- Carries a small, fixed share of a nitrogen flow past two heater windings, which sense it.
- Datum: the gas-side ends of the tube, midway between them.
- Ends: welded flush into 0.75 holes, 28 apart.
- Sensing run: straight and parallel to the base, its axis 12.36 above the ends. A housing 22 long beds it in a channel 1 wide, centred on the datum.
- Windings: two, each 6 long, centred at ±3.75 on the run, put on before any forming.
- Flow wanted: about 10 standard cm³/min at 1 mbar between the ends, well inside the laminar range.
- Pressure: 34.5 bar inside, or vacuum.
- Heat should reach the gas quickly and leak little along the wall.
- 3,000 a year.

Flow at 1 mbar sets the bore. Along the 50 of developed length, a 0.5 bore passes π·d⁴·Δp/(128·μ·L), which is close to 10 cm³/min. The Reynolds number is about 30.

The wall is 0.1, giving 0.7 outside. That keeps the metal section to 0.19 mm², so little heat runs along it. At 34.5 bar the hoop stress is 3.45 × 0.25 / 0.1 = 9 MPa, so pressure does not ask for more. The tube is 316L, which welds to the base without filler.

It is wound as a straight length and then bent to a U. The 3 bend radius is over four tube diameters. It leaves exactly 22 of straight run for the housing, and the bends begin 4.25 beyond the windings, so forming does not disturb the wire.

The part in build123d (millimetres):

```python
"""Sensor tube."""

from build123d import *

SEAL_GAP = 0.64
SPAN = 28
BASE_T = 6
CAPILLARY_D = 0.7
CAPILLARY_BORE = 0.5
CAPILLARY_R = 3
HALF_H = 4
SPACER_H = 3
RUN_Z = BASE_T + SPACER_H + HALF_H
span = SPAN
height = RUN_Z - SEAL_GAP
radius = CAPILLARY_R
d = CAPILLARY_D
bore = CAPILLARY_BORE

with BuildPart() as p:
    with BuildLine(Plane.YZ):
        FilletPolyline((-span / 2, 0), (-span / 2, height), (span / 2, height), (span / 2, 0), radius=radius)
    with BuildSketch(Pos(0, -span / 2)):
        Circle(d / 2)
        if bore:
            Circle(bore / 2, mode=Mode.SUBTRACT)
    sweep()

result = p.part
```
